The drilling head of an air tool screws onto the M18x1 nose of its motor and must stay upright there; this part locks it at that angle and lets a fitter free it again with a spanner. Behind the flat rear face of the head's aluminium cover, 6.5 mm of the nose's thread is free, and the nose widens to 38 mm at 9 mm behind that face. Two screw heads, 7.6 mm across and 2.2 mm high, stand on the cover with their centres 14 mm to each side of the nose axis and 7 mm above it. A stalled motor twists the joint with up to 2.4 N m, with vibration and oil present. Yearly need: 1,000.

A ring tightened against the cover takes up the play in the head's thread and holds it by friction, at any angle. With friction of 0.15 at about 9 mm radius, 2.4 N m needs 2,400 / (0.15 × 9) = 1,800 N. Spread over the ring's face that is about 12 MPa, which the aluminium cover bears without marking.

The screw heads come within 11.85 mm of the axis, so the ring is 23 mm across and passes them with 0.35 mm. It is 5.5 mm long, which gives five full threads and stays 1 mm short of the end of the nose's thread.

Two flats, 21 mm apart, take a thin open spanner and leave 1.5 mm of wall over the thread's outside diameter. They run the full length, and the 3.3 mm that stands behind the screw heads is where the spanner grips. Between the heads and the wide part of the nose it has 9 − 2.2 = 6.8 mm, so its jaws may be 6 mm thick at most; many ordinary 21 mm spanners are thicker and don't go in.

It is turned from free-cutting steel bar, which threads cleanly and is strong enough here, and blackened against rust.

CAD program (CadQuery, mm):

```python
"""Lock ring."""

import cadquery as cq

FINE_THREAD = 18
LOCK_D, LOCK_FLATS, LOCK_L = 23, 21, 5.5

blank = cq.Workplane("XY").circle(LOCK_D / 2).circle(FINE_THREAD / 2).extrude(LOCK_L)
flats = cq.Workplane("XY").rect(LOCK_FLATS, 2 * LOCK_D).extrude(LOCK_L)

result = blank.intersect(flats)
```
